Signal socket on top of a servo motor's rear cover, for an existing cable plug. Sizes in mm from the middle of its seat, z up.

- Plug: enters a mouth 13.8 x 6.8 without its two +y corners, centred at y 1.5, and is held by two M2 screws in threaded inserts, 3 across and 3 long, at (5.7, 4.5) and (-5.7, -4.5).
- Contacts: 0.6 x 0.5, six at y 0.7 from x -5 to 5 at 2 pitch, and a shield contact at (5.9, -0.8). Tips at z 5, tails to z -2 for soldering. Each has shoulders 0.9 high, centred at z 1, to anchor it.
- Cover: a pad 18 x 15.2 with a rubber gasket, and 2 mm tapping screws, heads 3.8 across, at (-6, 4.8) and (6, -4.8).
- Height: 12 at most.
- The motors travel by parcel, so no contact may stand proud.
- IP67 with the plug in; oil and coolant.
- 100,000 a year.

Seven contacts must sit tight in one insulating body, so it is moulded over them in flame-retardant PBT-GF30, which resists oil and takes up little water.

The floor is 2 mm thick and buries the contacts' shoulders, so plugging cannot push them through. The rim stands at 5.8 mm, 0.8 mm above the tips, and shields them in the carton.

The base is 16 x 13.6 mm, inside the cover's pad. Screws and inserts share its corners diagonally. At each screw a notch of 2.05 mm radius clears the 3.8 mm head and leaves a flange 0.9 mm thick to clamp. The inserts sit in holes 4 mm deep, 1 mm more than they need, which takes displaced plastic. The holes are 2.7 mm across, so the inserts, pressed in hot, sink their knurls 0.15 mm into the plastic all round. In holes of 3 mm, as wide as the inserts, the knurls would find no plastic to grip and the plug's screws would pull them out.

Two corners of the mouth are filled, round one screw and one insert, with 0.85 mm of wall, which thins to 0.7 mm between the screw's notch and the mouth's end. Behind the mouth the body drops to a shelf as thick as the floor, which still presses on the gasket. Walls lean by 0.6 to 1 degree for the mould.

The part in build123d (millimetres):

```python
"""Encoder connector."""

from build123d import *

DRAFT = 1
CLEAR = {2: 2.2, 2.5: 2.7, 3: 3.2}  # ISO 273 clearance holes, fine series
PLUG_L, PLUG_W, PLUG_H, PLUG_FLANGE_T, PLUG_NOTCH_R = 16, 13.6, 5.8, 0.9, 2.05
PLUG_SCREWS, PLUG_INSERTS = [(-6, 4.8), (6, -4.8)], [(5.7, 4.5), (-5.7, -4.5)]
PLUG_MOUTH, MOUTH_Y, PLUG_WALL, PIN_ROW, PIN_PITCH, PIN_TIP = (13.8, 6.8), 1.5, 0.85, 0.7, 2, 5
PLUG_FLOOR_T = 2
INSERT_D = 3
INSERT_HOLE_D = 2.7  # narrower than the insert, whose knurl is pressed in hot
INSERT_L = 3
PIN_W, PIN_T, PIN_TAIL = 0.6, 0.5, 2
PINS = [((2.5 - k) * PIN_PITCH, PIN_ROW) for k in range(6)] + [(5.9, -0.8)]


def station(z):
    """The plane parallel to the seat at height z."""
    return Plane.XY.offset(z)


def drafted(sketch, amount, angle):
    """An extrusion whose walls lean in by angle."""
    face = sketch.face()
    along = face.normal_at() * (1 if amount > 0 else -1)
    with BuildPart() as prism:
        extrude(sketch, amount)
        draft([wall for wall in prism.faces() if abs(wall.normal_at().dot(along)) < 0.5], Plane(face.center(), z_dir=along), angle)
    return prism.part


def contact(width, thickness, tail, tip, floor):
    """A flat pin along y, with a slightly narrowed tip and two shoulders that lie in the floor of its moulding."""
    half, shoulder = width / 2, width / 2 + 0.4
    flank = [(half, -tail), (half, floor / 2 - 0.45), (shoulder, floor / 2 - 0.45), (shoulder, floor / 2 + 0.45),
             (half, floor / 2 + 0.45), (half, tip - 0.6), (0.25, tip)]
    with BuildPart() as pin:
        with BuildSketch():
            Polygon(*flank, *[(-x, y) for x, y in reversed(flank)], align=None)
        extrude(amount=thickness / 2, both=True)
    return pin.part


def upright(x, y):
    """Where a contact stands in its moulding."""
    return Plane(origin=(x, y, 0), x_dir=(0, 1, 0), z_dir=(1, 0, 0)).location


def make_signal_contact():
    return contact(PIN_W, PIN_T, PIN_TAIL, PIN_TIP, PLUG_FLOOR_T)


def signal_contacts():
    return [upright(x, y) * make_signal_contact() for x, y in PINS]


with BuildPart() as connector:
    with BuildSketch() as base:
        Rectangle(PLUG_L, PLUG_W)
        fillet([v for v in base.vertices() if v.X * v.Y < 0], 2)
        fillet([v for v in base.vertices() if v.X * v.Y > 0], 0.8)
    extrude(amount=PLUG_H, taper=0.6)
    # A notch for each screw
    with BuildSketch(station(PLUG_H), mode=Mode.PRIVATE) as notches:
        with PolarLocations(0, 2), Locations((PLUG_SCREWS[0][0] + PLUG_NOTCH_R, PLUG_SCREWS[0][1] - PLUG_NOTCH_R)):
            RectangleRounded(12, 12, PLUG_NOTCH_R, align=(Align.MAX, Align.MIN))
    for notch in notches.sketch.faces():
        add(drafted(notch, PLUG_FLANGE_T - PLUG_H, 0.6), mode=Mode.SUBTRACT)
    # Behind the mouth, a shelf as thick as the floor presses on the gasket
    with BuildSketch(station(PLUG_H), mode=Mode.PRIVATE) as shelf:
        with Locations((PLUG_INSERTS[1][0] + INSERT_D / 2 + PLUG_WALL, MOUTH_Y - PLUG_MOUTH[1] / 2 - PLUG_WALL)):
            RectangleRounded(16, 12, 0.8, align=(Align.MIN, Align.MAX))
    add(drafted(shelf.sketch, PLUG_FLOOR_T - PLUG_H, 0.6), mode=Mode.SUBTRACT)
    with BuildSketch(station(PLUG_H), mode=Mode.PRIVATE) as mouth:
        with Locations((0, MOUTH_Y)):
            RectangleRounded(*PLUG_MOUTH, 0.5)
        with Locations(PLUG_SCREWS[0]):
            Circle(PLUG_NOTCH_R + PLUG_WALL, mode=Mode.SUBTRACT)
        with Locations(PLUG_INSERTS[0]):
            Circle(INSERT_D / 2 + PLUG_WALL, mode=Mode.SUBTRACT)
    add(drafted(mouth.sketch, PLUG_FLOOR_T - PLUG_H, DRAFT), mode=Mode.SUBTRACT)
    with BuildSketch(), Locations(*PLUG_SCREWS):
        Circle(CLEAR[2] / 2)
    extrude(amount=PLUG_FLANGE_T, mode=Mode.SUBTRACT)
    with BuildSketch(station(PLUG_H)), Locations(*PLUG_INSERTS):
        Circle(INSERT_HOLE_D / 2)
    extrude(amount=-INSERT_L - 1, mode=Mode.SUBTRACT)
    add(signal_contacts(), mode=Mode.SUBTRACT)

result = connector.part
```
